This part forms the 11-pin plug of a 220 V time relay and holds the rear ends of two circuit boards, while a socket is pushed on and pulled off with 80 N. Seen from behind, from the plug's axis and rear face: pins with 1.8 mm shanks, staked over 3 mm, stand on a 19.05 mm circle; the socket takes an 8 x 15 mm post, keyed below, between two pins; the case's 1.6 mm rear wall, 35.5 x 66.5 mm inside, ends 4.8 mm forward, with a 28.4 mm hole and 2.9 x 9.5 mm tapping screws at (−11, 15.5) and (11, −15.5); boards 1.6 mm thick and 32 mm wide end 6.9 mm forward at heights −1.4 and 30.4 mm, with 1 mm side notches whose rear shoulders lie 15.9 mm forward. Leads are soldered to the fitted pins, V-0 is required, and yearly need is 50,000.

Soldering on fitted pins rules out a plastic that softens early, so I mould this in glass-filled PBT, rated V-0.

- **Pulling:** a 2 mm plate, 34.7 x 65.6 mm, bears on the inside of the case's rear wall.
- **Pushing:** the two screws take 40 N each. Over 5.6 mm of full thread that is 40 / (π × 2.5 × 5.6) = 0.9 MPa. Their pilots are blind, with a 1.2 mm floor, so the screws stay insulated from the wiring.
- **Pins:** ribs 2.5 mm high stand between the tails and lengthen the surface path from pin to pin.
- **Boards:** jaws locate each rear corner and a hook holds it. A hook is 9.2 mm long and 1.2 mm thick at its root, and bends 0.5 mm: 1.5 × 1.2 × 0.5 / 9.2² = 1.1% strain. Windows behind the barbs let the mould form them without slides.
- **Post and boss:** both are hollow, which avoids thick sections that would sink.

The model, in CadQuery:

```python
"""Base. Z runs rearward along the plug's axis, and the plug's rear face lies at Z = 90. Seen from behind, X points right and Y up."""

import math

import cadquery as cq

DRAFT = 0.5
SHELL_WALL = 1.6
SHELL_BACK = 86.8
SHELL_FLOOR = SHELL_BACK - SHELL_WALL
GUIDE_SLOT = 1.9
GUIDE_RIB = 1.2
PINS = 11
PIN_CIRCLE = 19.05
POST_D, POST_L, KEY_W, KEY_H = 8, 15, 2.2, 1.2
SHANK_D = 1.8
BASE_W, BASE_H, BASE_T, BOSS_D, PLUG_FACE, PLUG_T = 34.7, 65.6, 2, 28, 90, 3
BASE_FRONT = SHELL_FLOOR - BASE_T
SCREW_D, SCREW_L, PILOT_D, SCREW_PLACES = 2.9, 9.5, 2.5, [(-11, 15.5), (11, -15.5)]
JAW_X, JAW_W, JAW_L = 13.2, 2, 3  # a pair of jaws and a hook hold each rear corner of the boards
HOOK_IN, HOOK_H, HOOK_CATCH, HOOK_TIP, HOOK_BARB, HOOK_WINDOW = 16.1, 2.2, 74, 71.5, 0.6, 1.5
LOGIC_UP, POWER_UP = -1.4, 30.4


def at(z):
    return cq.Workplane("XY", origin=(0, 0, z))


def hook_windows(up):
    """The mould reaches the barbs of the base's hooks through these."""
    depth = SHELL_FLOOR - HOOK_CATCH
    growth = 2 * depth * math.tan(math.radians(DRAFT))
    return (
        at(SHELL_FLOOR)
        .center(0, up)
        .rarray(2 * HOOK_IN - HOOK_WINDOW, 1, 2, 1)
        .rect(HOOK_WINDOW + growth, HOOK_H + 0.4 + growth)
        .extrude(-depth, taper=DRAFT)
    )


inner, pilot, edge = PLUG_FACE - PLUG_T, SCREW_L - SHELL_WALL + 0.7, BASE_W / 2

# they snap into the boards' notches
tip_half = HOOK_H / 2 - (BASE_FRONT - HOOK_TIP) * math.tan(math.radians(DRAFT))
hook_sides = (
    cq.Workplane("YZ")
    .polyline([(-HOOK_H / 2, BASE_FRONT), (-tip_half, HOOK_TIP), (tip_half, HOOK_TIP), (HOOK_H / 2, BASE_FRONT)])
    .close()
    .extrude(BASE_W)
)
hooks = (
    cq.Workplane("XZ")
    .polyline([
        (HOOK_IN, BASE_FRONT), (HOOK_IN, HOOK_CATCH), (HOOK_IN - HOOK_BARB, HOOK_CATCH), (HOOK_IN - HOOK_BARB, HOOK_CATCH - 0.5),
        (HOOK_IN + 0.3, HOOK_TIP), (edge - 0.3, HOOK_TIP), (edge, BASE_FRONT),
    ])
    .close()
    .extrude(HOOK_H, both=True)
    .intersect(hook_sides)
    .mirror("YZ", union=True)
)

base = at(BASE_FRONT).rect(BASE_W, BASE_H).extrude(BASE_T).edges("|Z").fillet(1.2)

# the boss, whose chamfer finds the shell's hole
r = BOSS_D / 2
boss = (
    cq.Workplane("XZ")
    .polyline([(0, SHELL_FLOOR), (r, SHELL_FLOOR), (r - 0.07, PLUG_FACE - 1), (r - 1, PLUG_FACE), (0, PLUG_FACE)])
    .close()
    .revolve(360, (0, 0, 0), (0, 1, 0))
)
base = base.union(boss)
base = base.cut(at(BASE_FRONT).circle(BOSS_D / 2 - BASE_T).extrude(inner - BASE_FRONT, taper=2 * DRAFT))

# post of the 11-pin relay base
r, tip = POST_D / 2, PLUG_FACE + POST_L
post = (
    cq.Workplane("XZ")
    .polyline([(0, PLUG_FACE), (r + 0.05, PLUG_FACE), (r - 0.08, tip - 0.8), (r - 0.8, tip), (0, tip)])
    .close()
    .revolve(360, (0, 0, 0), (0, 1, 0))
)
base = base.union(post)

# its key, between pins 11 and 1
key = (
    at(PLUG_FACE)
    .center(0, -POST_D / 2 + (1 - KEY_H) / 2)
    .rect(KEY_W, KEY_H + 1)
    .extrude(POST_L - 1.5, taper=DRAFT)
)
base = base.union(key)
base = base.cut(at(inner).circle(POST_D / 2 - 1.7).extrude(PLUG_T + POST_L - 2, taper=DRAFT))

# ribs lengthen the creepage
base = base.union(at(inner).polarArray(PIN_CIRCLE / 2, -90, 360, PINS).rect(5.5, 1).extrude(-2.5))

pin_holes = (
    at(inner)
    .polarArray(PIN_CIRCLE / 2, -90 - 180 / PINS, -360, PINS, rotate=False)  # pin 1 first
    .circle(SHANK_D / 2 + 0.05)
    .extrude(PLUG_T)
)
base = base.cut(pin_holes)

for up in (LOGIC_UP, POWER_UP):
    jaws = (
        at(BASE_FRONT)
        .center(0, up)
        .rarray(2 * JAW_X, GUIDE_SLOT + GUIDE_RIB, 2, 2)
        .rect(JAW_W, GUIDE_RIB)
        .extrude(-JAW_L, taper=3)
    )
    base = base.union(jaws).union(hooks.translate((0, up, 0))).cut(hook_windows(up))

screw_posts = (
    at(BASE_FRONT)
    .pushPoints(SCREW_PLACES)
    .circle(SCREW_D + 0.1)
    .extrude(BASE_T - pilot - 1.2, taper=DRAFT)
)
base = base.union(screw_posts)

# blind, so the screws stay insulated
base = base.cut(at(SHELL_FLOOR).pushPoints(SCREW_PLACES).circle(PILOT_D / 2).extrude(-pilot))

result = base
```
